A cable chain runs beside the gantry, and its moving end must be carried along by the bridge. Design the arm between them. Datum: the bridge plate's top face, extended outward to under the chain's middle.

The plate ends 93 mm inboard of datum. It is 12.7 mm thick and has M8 threads 108 and 133 mm inboard. The chain ends in a tab 116 mm wide and 30 mm long, with two 5.5 mm holes 44 mm either side of its middle. The tab's underside lies 31.75 mm above datum.

On the plate, a rib stands 36 mm in front of the arm's line and another 184 mm inboard. Chain and leads load the arm with about 100 N downward. We build ten a year.

The chain sits 31.75 mm above the plate, and aluminium bar comes in that height. A straight piece of 38.1 x 31.75 mm bar in 6061 therefore fills the gap without a bend or a weld; it is only sawn, drilled and tapped.

It is 204 mm long, from 13 mm inboard of the last bolt to the outer edge of the tab. The width supports the 30 mm tab with 4 mm to spare on each side and stays clear of the rib in front.

Two 9 mm holes pass the M8 screws into the plate. The weakest section is at the outer one, 108 mm from the load: 100 x 108 / 4,890 mm³ = 2.2 MPa. Strength is no issue; the height sets the section.

Two M5 threads, 11 mm deep in the top, hold the chain's tab.

The model, in CadQuery:

```python
"""Chain arm. The origin lies under the side chain's middle, at half the bar's height: 15.875 above the plate's top face, the brief's datum."""

import cadquery as cq

PITCH = {3: 0.5, 4: 0.7, 5: 0.8, 6: 1, 8: 1.25, 10: 1.5, 12: 1.75, 16: 2}
CORE = {3: 2.5, 4: 3.3, 5: 4.2, 6: 5, 8: 6.8, 10: 8.5, 12: 10.2, 16: 14}
CLEAR = {3: 3.4, 4: 4.5, 5: 5.5, 6: 6.6, 8: 9, 10: 11, 12: 13.5}
CHAIN_SCREWS = (-44, 44)
CHAIN_ARM, CHAIN_ARM_BOLTS = (38.1, 31.75), (1005, 1030)
SIDE_CHAIN_X = 1138

bolts = [(x - SIDE_CHAIN_X, 0) for x in CHAIN_ARM_BOLTS]
screws = [(x, 0) for x in CHAIN_SCREWS]
start = bolts[0][0] - 13

arm = (
    cq.Workplane("XY", origin=(start, 0, 0))
    .box(58 - start, *CHAIN_ARM, centered=(False, True, True))
    .faces(">Z")
    .workplane(origin=(0, 0, 0))
    .pushPoints(bolts)
    .hole(CLEAR[8])
)

# Blind tapped holes from the top face, drilled three pitches deeper
arm = (
    arm.faces(">Z")
    .workplane(origin=(0, 0, 0))
    .pushPoints(screws)
    .hole(5, 11)
    .faces(">Z")
    .workplane(origin=(0, 0, 0))
    .pushPoints(screws)
    .hole(CORE[5], 11 + 3 * PITCH[5])
)

result = arm
```
